An inductive switch under a robot's carriage has to notice the end of the track, and this piece is what it senses. The switch's 18 mm head looks sideways, its centre 15 mm above the top of a steel beam, and passes 4 mm in front of the plane to be sensed, which is the datum. Its range is 8 mm on steel. It must stay tripped over 50 mm of travel: 25 mm before the buffers and 25 mm while they crush. Behind the datum plane, the beam's flat top begins at 19 mm and a rail seat stands at 34 mm, with stitched weld beads along its edge that need 7 mm of room. Nothing touches the piece, but oil and dust reach it. Make 600 a year.

The switch needs a steel face larger than its head, held upright beside the beam's rounded edge. A small angle of 3 mm S235 does that with one bend.

The upright leg is 25 mm high and covers the head, which spans 6 to 24 mm above the beam. Its 50 mm length is the travel over which the switch must stay tripped.

The foot reaches 27 mm back, 7 mm short of the rail seat, which is the room that the seat's weld needs. A 32 mm foot would stop only 2 mm short: where a bead runs behind the flag, it would land up to 5 mm onto it and tilt. Two 5.5 mm holes for M5 screws sit 22 mm behind the sensed face, on the flat of the beam and clear of the 3 mm bend radius. They are 24 mm apart, so the flag cannot turn. Holes 24 mm back would leave 0.25 mm of steel behind them; these leave 2.25 mm, enough for a flag that nothing touches. The beam's designer is asked to put the two tapped M5 holes for each flag at the same 22 mm, 2 mm further from the rail seat than for holes at 24 mm.

It is laser-cut, folded, tumbled and zinc-plated against rust.

CAD program (FreeCAD, mm):

```python
"""Limit flag. The origin is on the beam, under the face that the switches sense."""

import math

import FreeCAD as App
import Part
from FreeCAD import Vector

CLEAR = {4: 4.5, 5: 5.5, 6: 6.6, 8: 9, 10: 11, 12: 13.5, 16: 17.5, 20: 22}  # ISO 273 medium


def row(count, pitch, middle=0):
    return [middle + (k - (count - 1) / 2) * pitch for k in range(count)]


BUFFER_CRUSH = 25
OVERTRAVEL = 25  # how far before the buffers the limit switches trip
FLAG_T = 3
FLAG_R = 3
FLAG_FOOT = 27  # leaves 7 for the weld beads of the rail seat
FLAG_H = 25
FLAG_L = OVERTRAVEL + BUFFER_CRUSH  # it holds its switch tripped until the buffers are crushed
FLAG_HOLES = [(-22, y) for y in row(2, 24)]  # on the flat of the beam, with steel left behind them


def holes(points, d, depth, z):
    """Holes that start at the level z and run down."""
    return [Part.makeCylinder(d / 2, depth, Vector(x, y, z - depth)) for x, y in points]


def folded_section(foot, height, t, r, y):
    """Sheet of thickness t, with the inside radius r at the bend, on the XZ plane at y."""
    outer = r + t
    c = math.sqrt(0.5)

    def bend(radius):
        return Vector(-outer + radius * c, y, outer - radius * c)

    foot_bottom = Vector(-foot, y, 0)
    foot_top = Vector(-foot, y, t)
    outer_start = Vector(-outer, y, 0)
    outer_end = Vector(0, y, outer)
    inner_start = Vector(-t, y, outer)
    inner_end = Vector(-outer, y, t)
    top_outside = Vector(0, y, height)
    top_inside = Vector(-t, y, height)
    edges = [
        Part.LineSegment(foot_bottom, outer_start).toShape(),
        Part.Arc(outer_start, bend(outer), outer_end).toShape(),
        Part.LineSegment(outer_end, top_outside).toShape(),
        Part.LineSegment(top_outside, top_inside).toShape(),
        Part.LineSegment(top_inside, inner_start).toShape(),
        Part.Arc(inner_start, bend(r), inner_end).toShape(),
        Part.LineSegment(inner_end, foot_top).toShape(),
        Part.LineSegment(foot_top, foot_bottom).toShape(),
    ]
    return Part.Face(Part.Wire(edges))


t = FLAG_T
flag = folded_section(FLAG_FOOT, FLAG_H, t, FLAG_R, -FLAG_L / 2).extrude(Vector(0, FLAG_L, 0))
flag = flag.cut(holes(FLAG_HOLES, CLEAR[5], t, t))

result = flag
Part.show(result)
```
